Please design the cover that finishes the back of a small quadcopter and keeps its power button in place. Datum: ground z = 0, centre plane x = 0, nose towards -y.

It lies on a domed deck of 438.4 mm radius, crown at y = -14, z = 63.5. The deck runs from y = -44 to 64.7. Its half width is about 15.6 at the front, 19.7 at y = -6, 16 from y = 3 to 38, and 10.7 at the tail. Four round sockets of 4.0 mm go down into it, at x ±9, y -36 (floor z = 58.8) and x ±8, y 46 (floor z = 55.2). Each floor is 1.3 thick with a 1.9 mm hole, reached from inside the body.

The button is 7.6 x 11.2 with 1.3 corners, centred at y = -19.4. Its 9.8 x 13.4 flange tops out at z = 63.05 and mustn't escape. Expect upside-down landings outdoors. 50,000 a year.

The cover is seen first and lands on its back, so it needs a clean outside and some toughness. ABS, injection moulded, gives both.

I make it a domed skin 1.5 mm thick, concentric with the deck and 0.1 mm above it. Its edge stands about 0.4 mm outside the deck's, which hides the joint.

Screws from inside leave the top unbroken. Four 3.8 mm bosses drop into the 4.0 mm sockets and locate the cover as well. Each has a 1.35 mm pilot, 4.4 deep, for a 1.7 x 5 self-tapping screw. With 1.3 mm of floor under the head, 3.7 mm of the screw goes in. The last 1 mm of its point is thinner than the pilot, so about 2.7 mm of thread bites, and about 1.3 mm of plastic remains above the hole.

The button's opening is 8.0 x 11.6, so there is 0.2 mm all round. The flange is larger than that and stays under the skin. A low rib, 2.2 wide and 0.4 high, runs along the rear of the spine.

The model, in build123d:

```python
"""Top cover."""

import math
from functools import cache
from build123d import *

DRAFT = 0.6
RUN = 0.2
PILOT_D = 1.35
PILOT_DEPTH = 4.6
BOSS_D = 3.8
COVER_DOME = (440, -14, 65.1)
COVER = [(0, -45.1, 120), (16.3, -44, 3), (20.4, -6, 2), (16.8, 3.5, 3), (16.5, 38, 120), (14.6, 56, 20), (11.4, 65.2, 4)]
COVER_T = 1.5
STRAKE = (0, 48, 2.2, 0.4)  # from y, to y, width, height
COVER_SCREWS = [(9, -36), (8, 46)]
COVER_BOSS_H = 4.2
BUTTON_Y = -19.4
BUTTON_SIZE = (7.6, 11.2)
SUB, KEEP = Mode.SUBTRACT, Mode.INTERSECT
BASE = (Align.CENTER, Align.CENTER, Align.MIN)


def tan(degrees):
    return math.tan(math.radians(degrees))


def turned(point, degrees):
    c, s = math.cos(math.radians(degrees)), math.sin(math.radians(degrees))
    return (point[0] * c - point[1] * s, point[0] * s + point[1] * c, *point[2:])


def flipped(corners):
    return [(-c[0], *c[1:]) for c in corners]


def both_sides(half):
    return [*half, *flipped([c for c in half[::-1] if c[0]])]


def oblong(x, y, length, width, radius=0):
    return [(x + i * length / 2, y + j * width / 2, radius) for i, j in ((-1, -1), (1, -1), (1, 1), (-1, 1))]


def strip(a, b, width, radius=0):
    """The corners of a bar from a to b."""
    bar = oblong(math.dist(a, b) / 2, 0, math.dist(a, b), width, radius)
    return [(a[0] + x, a[1] + y, r) for x, y, r in (turned(c, math.degrees(math.atan2(b[1] - a[1], b[0] - a[0]))) for c in bar)]


def sketch(corners, z=0.0, inset=0.0):
    """A level face through corners (x, y, radius), drawn in all round by inset."""
    if sum(a[0] * b[1] - a[1] * b[0] for a, b in zip(corners, corners[1:] + corners[:1])) < 0:
        corners = corners[::-1]
    points, bends, edges = [Vector(c[0], c[1], z) for c in corners], [], []
    for k, corner in enumerate(corners):
        a, b = (points[k] - points[k - 1]).normalized(), (points[(k + 1) % len(points)] - points[k]).normalized()
        half = math.atan2(a.cross(b).Z, a.dot(b)) / 2
        inward, sign = Vector(0, 0, 1).cross(a + b).normalized(), math.copysign(1, half)
        point = points[k] + inward * (inset / math.cos(half))
        radius = max(corner[2] - inset * sign, 0.3) if corner[2:] and corner[2] else 0
        reach = radius * math.tan(abs(half))
        bends.append((point - a * reach, point + inward * (sign * radius * (1 / math.cos(half) - 1)), point + b * reach, radius))
    for (start, middle, end, radius), after in zip(bends, bends[1:] + bends[:1]):
        if radius:
            edges.append(Edge.make_three_point_arc(start, middle, end))
        if (after[0] - end).length > 1e-6:
            edges.append(Edge.make_line(end, after[0]))
    return Face(Wire(edges))


def drafted(corners, tip, root, inset=0.0, lean=DRAFT, mode=Mode.ADD):
    """A pad, rib or pocket that has its outline at the height tip and widens toward root."""
    loft([sketch(corners, tip, inset), sketch(corners, root, inset - abs(root - tip) * tan(lean))], ruled=True, mode=mode)


def boss(spots, tip, root, d, lean=DRAFT, mode=Mode.ADD):
    """Round bosses or bores that are d across at the height tip and widen toward root."""
    with Locations(*[Location((s[0], s[1], tip), (0 if root > tip else 180, 0, 0)) for s in spots]):
        Cone(d / 2, d / 2 + abs(root - tip) * tan(lean), abs(root - tip), align=BASE, mode=mode)


def straight(spots, z0, z1, d, mode=SUB):
    """Pin holes and seats, which have no draft."""
    with Locations(*[(s[0], s[1], min(z0, z1)) for s in spots]):
        Cylinder(d / 2, abs(z1 - z0), align=BASE, mode=mode)


def dome(shape, lower=0.0):
    radius, y, z = shape
    return Location((0, y, z - radius), (0, 90, 0)) * Solid.make_sphere(radius - lower)


def dome_z(shape, x, y):
    radius, crown_y, z = shape
    return z - radius + math.sqrt(radius**2 - x**2 - (y - crown_y) ** 2)


def cover_seat(x, y):
    return round(dome_z(COVER_DOME, x, y) - COVER_T - COVER_BOSS_H, 1)


@cache
def make_top_cover():
    with BuildPart() as cover:
        drafted(both_sides(COVER), 66, 54, 0.4, lean=2)
        add(dome(COVER_DOME), mode=KEEP)
        with BuildPart():
            y0, y1, width, height = STRAKE
            drafted(strip((0, y0), (0, y1), width, 1), 66, 58, 0.1, lean=1)
            add(dome(COVER_DOME, -height), mode=KEEP)
        add(dome(COVER_DOME, COVER_T), mode=SUB)
        for x, y in COVER_SCREWS:
            seat = cover_seat(x, y)
            boss([(x, y), (-x, y)], seat, seat + COVER_BOSS_H + 0.7, BOSS_D)
            straight([(x, y), (-x, y)], seat, seat + PILOT_DEPTH - 0.2, PILOT_D)
        extrude(sketch(oblong(0, BUTTON_Y, *BUTTON_SIZE, 1.3), 60, -RUN), 8, mode=SUB)
    return cover.part


result = make_top_cover()
```
